A robot's elbow turns on two taper roller bearings, set apart on one pin. This ring keeps their inner rings at the right distance and so sets the bearings' preload.

- Pin journal Ø79.98; the inner rings slide on it.
- Their facing ends are nominally 44 mm apart. The exact distance differs from robot to robot and is measured at assembly.
- Those ends are Ø80 to Ø89.8; the roller cages begin just outside and must not be touched.
- Three M10 screws, class 12.9, clamp the stack with up to 126 kN in all.
- Runs in grease.
- Must slide on by hand.
- 200 a year.

The length is what counts: a few hundredths of a millimetre change the preload. So the ring is turned from tube a little long, and both faces are ground, parallel and to the length measured for that elbow, 44 mm nominal, plus 0.026 mm for what the clamping takes.

The outside is Ø88, which bears on two thirds of each inner ring's end and stays clear of the cages. The bore is Ø80.2, a loose 0.2 mm on the journal, because the inner rings do the centring and the spacer only has to slide on.

That leaves a wall of 3.9 mm and an area of 1,030 mm². Fully clamped it sees 126,000 / 1,030 = 122 MPa, well inside what C45 bears without yielding, so it takes no lasting set. But it springs shorter by 122 / 210,000 × 44 = 0.026 mm, enough to change the preload, and so it is ground that much longer than the measured distance. Small 0.3 mm chamfers keep burrs off the ground faces without costing much contact.

The part in build123d (millimetres):

```python
"""Elbow spacer."""

import math
from typing import NamedTuple
from build123d import *

EDGE = 0.5
THREAD = {3: 0.5, 4: 0.7, 5: 0.8, 6: 1, 8: 1.25, 10: 1.5, 12: 1.75, 16: 2}
CLEAR = {3: 3.4, 4: 4.5, 5: 5.5, 6: 6.6, 8: 9, 10: 11, 12: 13.5, 16: 17.5}
SINK = {3: 6.5, 4: 8, 5: 10, 6: 11, 8: 15, 10: 18, 12: 20, 16: 26}
UP = (Align.CENTER, Align.CENTER, Align.MIN)


def polar(r, angle, at=(0, 0)):
    return at[0] + r * math.cos(math.radians(angle)), at[1] + r * math.sin(math.radians(angle))


class Turned(NamedTuple):
    """A round piece: steps (diameter, up to z) outside and inside, both from z = start."""
    start: float
    outside: list
    inside: list = []
    edge: float = EDGE


class Bore(NamedTuple):
    """A round cut from top down to floor; cored: what is open before; seat: it fits, and has a lead-in."""
    d: float
    top: float
    floor: float
    cored: float = 0
    at: tuple = (0, 0)
    seat: bool = False


class Flat(NamedTuple):
    """A face milled over a rectangle, which is turned about the origin."""
    x0: float
    y0: float
    x1: float
    y1: float
    top: float
    floor: float
    turn: float = 0


class Slot(NamedTuple):
    """A keyway along x, from end to end."""
    x0: float
    x1: float
    width: float
    top: float
    floor: float


class Groove(NamedTuple):
    """A ring cut into a face, d across its middle; seat: what stands inside it is a pilot, with a lead-in."""
    d: float
    width: float
    top: float
    floor: float
    at: tuple = (0, 0)
    seat: bool = False


class Taper(NamedTuple):
    """A taper roller bearing, ISO 355: the raceways' cones meet at apex, and the rollers lie middle from there."""
    bore: float
    across: float
    width: float
    cup: float
    cone: float
    corners: tuple
    roller: float
    count: int
    angle: float
    lean: float
    apex: float
    middle: float


ELBOW_BEARING = Taper(80, 125, 29, 22, 29, (1.5, 1.5), 10.6, 26, 15.642, 14.189, -189.071, 209.08)  # 32016
ELBOW_SEATS = (-115, -159)


def corners(spec):
    """The half section (r, z) of a turned piece, outside upward and inside downward, with its outer corners chamfered."""
    def side(steps):
        levels = [spec.start] + [z for _, z in steps]
        return [(d / 2, z) for (d, _), low, high in zip(steps, levels, levels[1:]) for z in (low, high)]
    ring = side(spec.outside) + side(spec.inside or [(0, spec.outside[-1][1])])[::-1]
    points = []
    for a, b, c in zip(ring[-1:] + ring, ring, ring[1:] + ring[:1]):
        before, after = Vector(a) - Vector(b), Vector(c) - Vector(b)
        size = min(spec.edge, before.length / 2.5, after.length / 2.5)
        if after.cross(before).Z > 0 and b[0] > 0:
            points += [(b[0] + way.X * size, b[1] + way.Y * size) for way in (before.normalized(), after.normalized())]
        else:
            points.append(b)
    return points


def spun(points, plane=Plane.XY, mode=Mode.ADD):
    """Revolves a half section (r, z) about the plane's normal."""
    with BuildSketch(Plane(plane.origin, plane.x_dir, -plane.y_dir)) as half:
        Polygon(*points, align=None)
    return revolve(half.sketch, Axis(plane.origin, plane.z_dir), mode=mode)


def barrel(d, z0, z1, at=((0, 0),), plane=Plane.XY, mode=Mode.ADD):
    with Locations(*[plane.location * Pos(x, y, min(z0, z1)) for x, y in at]):
        Cylinder(d / 2, abs(z1 - z0), align=UP, mode=mode)


def block(x0, x1, y0, y1, z0, z1, mode=Mode.ADD):
    with Locations(((x0 + x1) / 2, (y0 + y1) / 2, (z0 + z1) / 2)):
        Box(abs(x1 - x0), abs(y1 - y0), abs(z1 - z0), mode=mode)


def outline(points, radius=0):
    """A polygon as a sketch; a third number rounds that corner."""
    with BuildSketch() as sketch:
        Polygon(*[p[:2] for p in points], align=None)
        for p in points:
            if size := p[2] if len(p) > 2 else radius:
                fillet(sketch.vertices().sort_by_distance((*p[:2], 0))[0], size)
    face = sketch.sketch.face()
    return face if face.normal_at().Z > 0 else -face


def oblong(x0, x1, y0, y1, radius):
    return outline([(x0, y0), (x1, y0), (x1, y1), (x0, y1)], radius)


def hull(*circles, hollows=None):
    """The band round circles (x, y, r) that are listed anticlockwise; hollows: the degrees by which it curves inward after each."""
    ways, hollows = [], hollows or [0] * len(circles)
    for (x0, y0, r0), (x1, y1, r1) in zip(circles, circles[1:] + circles[:1]):
        ways.append(math.degrees(math.atan2(y1 - y0, x1 - x0) - math.acos((r0 - r1) / math.hypot(x1 - x0, y1 - y0))))
    edges = []
    for k, (x, y, r) in enumerate(circles):
        a, b, (nx, ny, nr) = ways[k - 1] - hollows[k - 1], ways[k] + hollows[k], circles[(k + 1) % len(circles)]
        start, end = polar(r, b, (x, y)), polar(nr, ways[k] - hollows[k], (nx, ny))
        middle = polar(math.dist(start, end) / 2 / math.cos(math.radians(hollows[k] / 2)), ways[k] + 90 + hollows[k] / 2, start)
        edges += [Edge.make_three_point_arc(*(polar(r, t, (x, y)) for t in (a, a + (b - a) % 360 / 2, b))),
                  Edge.make_three_point_arc(start, middle, end) if hollows[k] else Edge.make_line(start, end)]
    return Face(Wire(edges))


def raised(face, z0, z1, plane=Plane.XY, taper=0, mode=Mode.ADD):
    """Extrudes an outline from z0 to z1 over the plane; with taper it narrows on the way."""
    placed = plane.location * Pos(0, 0, z0) * face
    return extrude(placed if z1 > z0 else -placed, abs(z1 - z0), taper=taper, mode=mode)


def machined(sides):
    """Cuts the faces, seats and holes that are listed for each side of a piece."""
    for plane, cuts in sides:
        for c in cuts:
            if isinstance(c, Bore):
                lead = [(c.d / 2, c.top - EDGE), (c.d / 2 + EDGE, c.top)] if c.seat else [(c.d / 2, c.top)]
                spun([(0, c.floor), (c.d / 2, c.floor), *lead, (0, c.top)], Plane(plane.location * Pos(*c.at)), Mode.SUBTRACT)
            elif isinstance(c, Flat):
                raised(Rot(0, 0, c.turn) * oblong(c.x0, c.x1, c.y0, c.y1, 10), c.floor, c.top, plane, mode=Mode.SUBTRACT)
            elif isinstance(c, Slot):
                raised(hull((c.x0 + c.width / 2, 0, c.width / 2), (c.x1 - c.width / 2, 0, c.width / 2)), c.floor, c.top + 1, plane, mode=Mode.SUBTRACT)
            elif isinstance(c, Groove):
                r0, r1 = (c.d - c.width) / 2, (c.d + c.width) / 2
                lead = [(r0 - EDGE, c.top), (r0, c.top - EDGE)] if c.seat else [(r0, c.top)]
                spun([(r0, c.floor), (r1, c.floor), (r1, c.top), *lead], Plane(plane.location * Pos(*c.at)), Mode.SUBTRACT)
            else:
                barrel(CLEAR[c.d] if c.kind == "clear" else c.d, c.top - c.depth, c.top + 1, c.at, plane, Mode.SUBTRACT)
                if c.sink:
                    barrel(SINK[c.d], c.top - c.sink, c.top + 1, c.at, plane, Mode.SUBTRACT)
                if c.mouth:
                    with Locations(*[plane.location * Pos(x, y, c.top - c.mouth) for x, y in c.at]):
                        Cone(opening_d(c) / 2, opening_d(c) / 2 + c.mouth, c.mouth, align=UP, mode=Mode.SUBTRACT)
                if c.kind == "tap" and not c.through:
                    barrel(pilot(c), c.top - drilled(c), c.top, c.at, plane, Mode.SUBTRACT)


def opening_d(holes):
    return SINK[holes.d] if holes.sink else holes.d


def pilot(holes):
    """The drill that goes before a tap or a reamer."""
    if holes.pitch:
        return holes.d - holes.pitch
    return {8: 6.8, 12: 10.2}.get(holes.d, holes.d - THREAD[holes.d]) if holes.kind == "tap" else holes.d - (0.2 if holes.d < 13 else 0.5)


def drilled(holes):
    return holes.depth + (2 * THREAD[holes.d] if holes.kind == "tap" else 1)


def toothed(gear):
    """Cuts the gaps of 20 degree involute teeth; a tooth's middle lies on +x."""
    m, pitch, angle = gear.module, gear.module * gear.teeth / 2, math.radians(20)
    base, root, tip = pitch * math.cos(angle), pitch - 1.25 * m, pitch + 1.1 * m

    def gap(r):
        a = math.acos(min(base / r, 1))
        return math.degrees((math.pi * m + 2 * gear.backlash) / (4 * pitch) - (math.tan(angle) - angle) + math.tan(a) - a)
    with BuildSketch(Plane.XY.offset(gear.z0)) as gaps:
        with BuildLine():
            left, right = ([polar(r, side * gap(r)) for r in (root, pitch, tip)] for side in (1, -1))
            ThreePointArc(*left)
            ThreePointArc(*right)
            Line(left[0], right[0])
            Line(left[2], right[2])
        make_face()
    one = extrude(gaps.sketch, gear.z1 - gear.z0, dir=(0, 0, 1), mode=Mode.PRIVATE)
    add([Rot(0, 0, (k + 0.5) * 360 / gear.teeth) * one for k in range(gear.teeth)], mode=Mode.SUBTRACT)


def keyway(width, reach, z0, z1):
    block(0, reach, -width / 2, width / 2, z0, z1, Mode.SUBTRACT)


def cone_spacer(bearing, low, high):
    """The ring between two cones whose backs lie at low and high."""
    return Turned(low + bearing.cone, [(bearing.bore + 8, high - bearing.cone)], [(bearing.bore + 0.2, high - bearing.cone)], 0.3)


ELBOW_CONES = (ELBOW_SEATS[0] + ELBOW_BEARING.width, ELBOW_SEATS[1] - ELBOW_BEARING.width)
ELBOW_SPACER = cone_spacer(ELBOW_BEARING, *ELBOW_CONES[::-1])
spec = ELBOW_SPACER
sides = ()
gear = None
key = None

with BuildPart() as piece:
    spun(corners(spec))
    machined(sides)
    if gear:
        toothed(gear)
    if key:
        keyway(*key)

result = piece.part
```
